A cast aluminium robot column has a 420 mm opening, 43 mm deep, for the drive of its arm. The reducer's case is smaller, 330 mm across with a 400 mm flange, and this part carries it in the opening. Counting outward from the column's face, the reducer's flange must seat at 20 mm. Its sixteen M16 screws stand on a 365 mm circle and reach 40 mm past that seat. The column offers twenty M12 threads and two 12 mm dowels on a 486 mm circle. Drive torque peaks at 13 kN m. A pivot stud 66 mm across, 300 mm from the axis, must still draw out past the ring. The robot is made 300 times a year.

The ring has to bridge two circles and give sixteen large screws enough thread. I cast it in A356-T6 and mill it on both sides.

A 20 mm flange lies on the column, and a spigot goes 25 mm into the opening. Together they make 45 mm of depth for the M16 threads, so the screws engage over 40 mm, two and a half diameters, as aluminium wants. The spigot is 419.7 mm across and the bore 330.1 mm: both only centre.

Torque goes through friction. Twenty M12 screws at about 40 kN each hold 20 × 40 × 0.1 × 0.243 = 19 kN m, half as much again as the peak, and two dowels fix the position. Each screw has a hardened washer in a 5 mm deep seat, so its head doesn't dig into the aluminium.

The outside is cast about 531 mm across. Left like that, it would give the stud, whose edge comes to 267 mm from the axis, only 1.4 mm to pass, and a casting this wide can be out by that much at its edge. So I mill the outside down to 524 mm, concentric with the spigot. That takes 3 mm off all round, enough to clean up the casting, leaves 6 mm of metal outside the washers' seats and gives the stud 5 mm.

CAD program (build123d, mm):

```python
"""Reducer ring. The column's face is at z = 325, and z counts outward from the column."""

import math
from collections import namedtuple
from build123d import *

STOCK, DRAFT, PLAY = 3, 1.5, 0.12  # PLAY: more room for a pilot in a milled seat that only centres it
PITCH = {3: 0.5, 4: 0.7, 5: 0.8, 6: 1, 8: 1.25, 10: 1.5, 12: 1.75, 16: 2, 20: 2.5, 24: 3}
CLEAR = {3: 3.4, 4: 4.5, 5: 5.5, 6: 6.6, 8: 9, 10: 11, 12: 13.5, 16: 17.5, 20: 22, 24: 25}
UP, DOWN = (0, 0, 1), (0, 0, -1)
NEAR_CHEEK = (282, 325)
RING_SEAT, RING_PILOT, REDUCER_RING, RING_PCD, RING_SCREWS = 345, 420, 530, 486, 20
CASE_D = 330
CASE_PCD = 365


def polar(r, angle):
    return r * math.cos(math.radians(angle)), r * math.sin(math.radians(angle))


def circle_of(pcd, count, start=0, about=(0, 0)):
    return [(about[0] + x, about[1] + y) for x, y in (polar(pcd / 2, start + 360 * k / count) for k in range(count))]


AXIS = [(0, 0)]
SLOPE = math.tan(math.radians(DRAFT))


def boss(d, root, tip, at=(0, 0), edge=0, slope=SLOPE):
    """A drafted round, d across at its tip."""
    way = Plane((*at, root), z_dir=UP if tip > root else DOWN)
    high = abs(tip - root)
    solid = Solid.make_cone(d / 2 + slope * high, d / 2, high, way) if slope else Solid.make_cylinder(d / 2, high, way)
    return solid.fillet(edge, solid.faces().sort_by(Axis.Z)[-1 if tip > root else 0].edges()) if edge else solid


def rod(d, z0, z1, at=(0, 0)):
    return boss(d, z0, z1, at, slope=0)


def block(x0, x1, y0, y1, z0, z1):
    return Solid.make_box(x1 - x0, y1 - y0, z1 - z0, Plane((x0, y0, z0)))


def remove(*solids):
    add(list(solids), mode=Mode.SUBTRACT)


Cut = namedtuple("Cut", "kind at along d depth more")


def cuts(kind, spots, z, way, d, depth, more=0, on=Plane.XY):
    return [Cut(kind, on.from_local_coords((x, y, z)), on.z_dir * way, d, depth, more) for x, y in spots]


def faced(spots, z, way, d, free=0, stock=STOCK, on=Plane.XY):
    """A round face at z; free is the diameter that is open already."""
    return cuts("face", spots, z - way * stock, way, d, stock, free, on)


def bored(spots, z, way, d, depth, free=0, on=Plane.XY):
    """A seat with a lead-in chamfer."""
    return cuts("bore", spots, z, way, d, depth, free, on)


def drilled(spots, z, way, d, depth, on=Plane.XY):
    return cuts("drill", spots, z, way, d, depth, 0, on)


def reamed(spots, z, way, d, depth, on=Plane.XY):
    return cuts("ream", spots, z, way, d, depth, 0, on)


def tapped(spots, z, way, d, depth, pitch=0, on=Plane.XY):
    return cuts("tap", spots, z, way, d, depth, pitch or PITCH[d], on)


def sunk(spots, z, way, d, depth, on=Plane.XY):
    """A flat-bottomed hole or spot face."""
    return cuts("sink", spots, z, way, d, depth, 0, on)


def pilot(c):
    """Diameter and depth of the drill that goes before a tap or a reamer."""
    if c.kind == "tap":
        return round(c.d - c.more + 0.01, 1), c.depth + 3 * c.more
    if c.kind == "ream":
        return (c.d - 0.1, c.depth + 2) if c.d <= 13 else (c.d - 0.5, c.depth)
    return c.d, c.depth


LEAD = 0.8


def machine(features):
    for c in features:
        r, (d, deep) = c.d / 2, pilot(c)
        if c.kind == "flat":
            yield Plane(c.at, x_dir=c.more, z_dir=c.along) * block(-c.more.length / 2, c.more.length / 2, -r, r, 0, c.depth)
            continue
        if c.kind == "neck":
            yield Plane(c.at, z_dir=c.along) * (rod(c.more, 0, c.depth) - rod(c.d, 0, c.depth))
            continue
        if c.kind == "bore":
            shape = [(r + LEAD, 0), (r, LEAD), (r, c.depth), (0, c.depth)]
        elif c.kind == "spigot":
            shape = [(r - LEAD, 0), (r, LEAD), (r, c.depth), (c.more / 2, c.depth), (c.more / 2, -1), (0, -1)]
        elif c.kind == "countersink":
            shape = [(r, 0), (0, r)]
        elif c.kind in ("face", "sink", "groove"):
            shape = [(r, 0), (r, c.depth), (0, c.depth)]
        else:
            shape = [(r, 0), *([(r, c.depth), (d / 2, c.depth)] if d < c.d else []), (d / 2, deep), (0, deep + 0.3 * d)]
        tool = Solid.revolve(Face(Wire.make_polygon([(x, 0, z) for x, z in [(0, 0), *shape]])), 360, Axis.Z)
        yield Plane(c.at, z_dir=c.along) * tool


def cut(features):
    remove(*machine(features))


CASE_SPOTS = circle_of(CASE_PCD, 16, 180 / 16)
RING_SPOTS, RING_PINS = circle_of(RING_PCD, RING_SCREWS), circle_of(RING_PCD, 2, 180 / RING_SCREWS)
FIT = 0.05  # off a pilot
RING_BACK = NEAR_CHEEK[1] - 25
RING_OUTSIDE = REDUCER_RING - 2 * STOCK  # milled with the spigot, so that the column's stud draws out past it
RING_SEATS = (faced(AXIS, RING_SEAT, -1, REDUCER_RING + 6, CASE_D - 10) + bored(AXIS, RING_SEAT, -1, CASE_D + PLAY, RING_SEAT - RING_BACK + 0.6, CASE_D - 10)
              + cuts("spigot", AXIS, RING_BACK, 1, RING_PILOT - FIT - 2 * PLAY, NEAR_CHEEK[1] - RING_BACK, REDUCER_RING + 6)
              + cuts("neck", AXIS, NEAR_CHEEK[1] - 1, 1, RING_OUTSIDE, RING_SEAT - NEAR_CHEEK[1] + 2, REDUCER_RING + 10))
RING_HOLES = (tapped(CASE_SPOTS, RING_SEAT, -1, 16, 50) + sunk(RING_SPOTS, RING_SEAT, -1, 26, 5) + drilled(RING_SPOTS, RING_SEAT, -1, CLEAR[12], 21)
              + reamed(RING_PINS, RING_SEAT, -1, 12, 21))


def reducer_ring_casting():
    with BuildPart() as part:
        add([boss(REDUCER_RING, NEAR_CHEEK[1] - STOCK, RING_SEAT + STOCK), boss(RING_PILOT + 2 * STOCK, NEAR_CHEEK[1] - STOCK, RING_BACK)])
        remove(*[boss(CASE_D - 8, z, NEAR_CHEEK[1] - STOCK) for z in (RING_BACK, RING_SEAT + STOCK)])
    return part.part


casting = reducer_ring_casting()
features = RING_SEATS + RING_HOLES

with BuildPart() as part:
    add(casting)
    cut(features)

result = part.part
```
